- Function: give a round lithium-ion battery pack a fixing point at one end.
- Pack: 23 mm across, 214.5 mm long, 220 g, in a PVC sleeve; it has no thread of its own. Its other end is held by a peg.
- Datum: underside of the 4 mm deck from which the pack hangs, on the pack's axis.
- An M4x12 screw comes down through the deck on that axis.
- The pack's end face lies 14 mm below the deck.
- The screw must never reach the cells, even if the joint is made without care.
- Nearest neighbours stand 15 mm from the axis. In one position the pack swings in sideways through a gap 30 mm wide.
- Dry inside, 5 to 40 °C.
- Quantity: 96 a year.

A pack in a plastic sleeve can't take a thread, so it gets a glued end piece that does. ABS bonds well, insulates, and is strong enough for 220 g. At 96 a year it is turned from bar; a mould would not pay.

The foot is 26 mm across, so it passes the 30 mm gap and clears the neighbours by 2 mm. A cup 5 mm deep and 23.4 mm in bore centres the pack and leaves 0.2 mm all round for glue. Its mouth is chamfered to lead the pack in.

Under the cup the body is solid for 14 mm. The M4 thread is 9.5 mm deep in a blind hole. Through the 4 mm deck the screw enters 8 mm, so its tip stays 6 mm from the pack. About 2 mm of plastic is left beyond the drill's point, as a wall between screw and cells.

The model, in FreeCAD:

```python
"""Pack foot."""

import FreeCAD as App
import Part
from FreeCAD import Vector

PACK_D = 23
PACK_FOOT_D = 26
PACK_FOOT = 14
PACK_CUP = 5
COARSE = {4: 0.7}


def tapped(d, depth, drilled):
    """A tapped hole from the origin up; a twist drill leaves its 118 degree point."""
    drill_d = round((d - COARSE[d]) * 20) / 20
    drill = Part.makeCylinder(drill_d / 2, drilled)
    point = Part.makeCone(drill_d / 2, 0, 0.3 * drill_d, Vector(0, 0, drilled))
    tap = Part.makeCylinder(d / 2, depth)
    return drill.multiFuse([point, tap]).removeSplitter()


def make_pack_foot():
    """Glued on a battery pack; it takes the screw and keeps it away from the cells.
    Drawn upside down: z = 0 is the deck's underside, and +Z points down to the pack."""
    cup, top = PACK_D + 0.4, PACK_FOOT + PACK_CUP
    foot = Part.makeCylinder(PACK_FOOT_D / 2, top)
    rim = [e for e in foot.Edges if e.CenterOfMass.z < 0.01]
    foot = foot.makeChamfer(0.5, rim)

    foot = foot.cut(Part.makeCylinder(cup / 2, PACK_CUP, Vector(0, 0, PACK_FOOT)))
    mouth = [e for e in foot.Edges
             if e.CenterOfMass.z > top - 0.01 and e.BoundBox.XMax < cup / 2 + 0.1]
    foot = foot.makeChamfer(0.4, mouth)

    return foot.cut(tapped(4, 9.5, drilled=11)).removeSplitter()


result = make_pack_foot()
Part.show(result)
```
